This part spaces 22 needles in a bearing and keeps them parallel to the shaft. It also has to stop them falling inward when the shaft is out; they are laid in from outside.

Taking the bearing's axis and the part's own mid-length as datum:
- needles 2 mm across, 15.8 long, end edges rounded 0.3, evenly spaced at radius 11.015;
- shaft at radius 10, not to be touched;
- outer raceway at radius 12.015, also to be left clear;
- end stops at 9.2 mm either side, with 20.5 mm bores. Leave 0.2 to 0.6 mm of total end float.

The needles push it round at up to 4,550 rpm in gear oil. It carries none of the shaft's load. We make 1,000,000 a year in a steel works that can't nitride or mould plastics.

The needles must be pushed at their centres and caught further in, so the bars have to span radius 11.015. Strip 1.0 mm thick, rolled to a 20.6 mm bore, reaches from 10.3 to 11.3 and, at nominal sizes, clears both shaft and raceway.

DC01 punches, bends and welds easily. The pockets are punched flat, the strip is bent round and its end rings are butt-welded, then the bars are coined. It stays soft, so wear is to be watched.

Flat guide faces 2.12 mm apart give each needle 0.12 mm of side play. Below them the walls slope in to a 1.7 mm mouth, which catches a needle after it sinks 0.14 mm. Pockets 16.0 mm long leave 0.2 mm of end play, and their 0.25 mm corners clear the needles' rounded edges.

The end rings are 1.0 mm wide, as much as the strip is thick. The bars are about 1.0 mm wide at the needles' centres and 0.93 mm at their narrowest, just above the ledges. An 18 mm length gives 0.4 mm of float.

The part in CadQuery (millimetres):

```python
"""Cage. Punched strip, rolled round and welded. Each side of a bar is coined to a guide face, with a ledge along the bore."""

import cadquery as cq

SHAFT_D = 20  # runs on a hardened shaft, h5
RADIAL_PLAY = 0.03  # makes the bore under the needles F8
NEEDLES = 22
NEEDLE_D = 2
NEEDLE_L = 15.8
PITCH_R = (SHAFT_D + RADIAL_PLAY + NEEDLE_D) / 2
RACE_R = PITCH_R + NEEDLE_D / 2
CAGE_T = 1  # reaches past the pitch circle
CAGE_BORE = 20.6  # 0.3 clear of the shaft
CAGE_W = 18  # floats 0.4 between flange and lip, and 0.2 in the narrowest cup
CAGE_EDGE_R = 0.3
POCKET_L = NEEDLE_L + 0.2
POCKET_R = 0.25  # the least corner of a punch
GUIDE_W = NEEDLE_D + 0.12  # between the parallel faces that the needle drives, on the pitch circle
MOUTH_W = 1.7  # between the ledges, which catch a needle once it has sunk 0.14
LEDGE_R = CAGE_BORE / 2 + 0.05  # the ledges slope up from here
GUIDE_R = LEDGE_R + 0.3  # and meet the guide faces here
side = [(SHAFT_D / 2, MOUTH_W / 2), (LEDGE_R, MOUTH_W / 2), (GUIDE_R, GUIDE_W / 2), (RACE_R, GUIDE_W / 2)]

pocket = (
    cq.Workplane("XY")
    .workplane(offset=-POCKET_L / 2)
    .polyline([(r, -y) for r, y in side] + side[::-1])
    .close()
    .extrude(POCKET_L)
    .edges("not(|Z or |Y)")
    .fillet(POCKET_R)
)
pockets = cq.Workplane("XY").polarArray(0, 0, 360, NEEDLES).eachpoint(pocket.val())

ring = (
    cq.Workplane("XY")
    .workplane(offset=-CAGE_W / 2)
    .circle(CAGE_BORE / 2 + CAGE_T)
    .circle(CAGE_BORE / 2)
    .extrude(CAGE_W)
    .edges("%CIRCLE")
    .edges(cq.selectors.RadiusNthSelector(0))
    .fillet(CAGE_EDGE_R)
)

result = ring.cut(pockets)
```
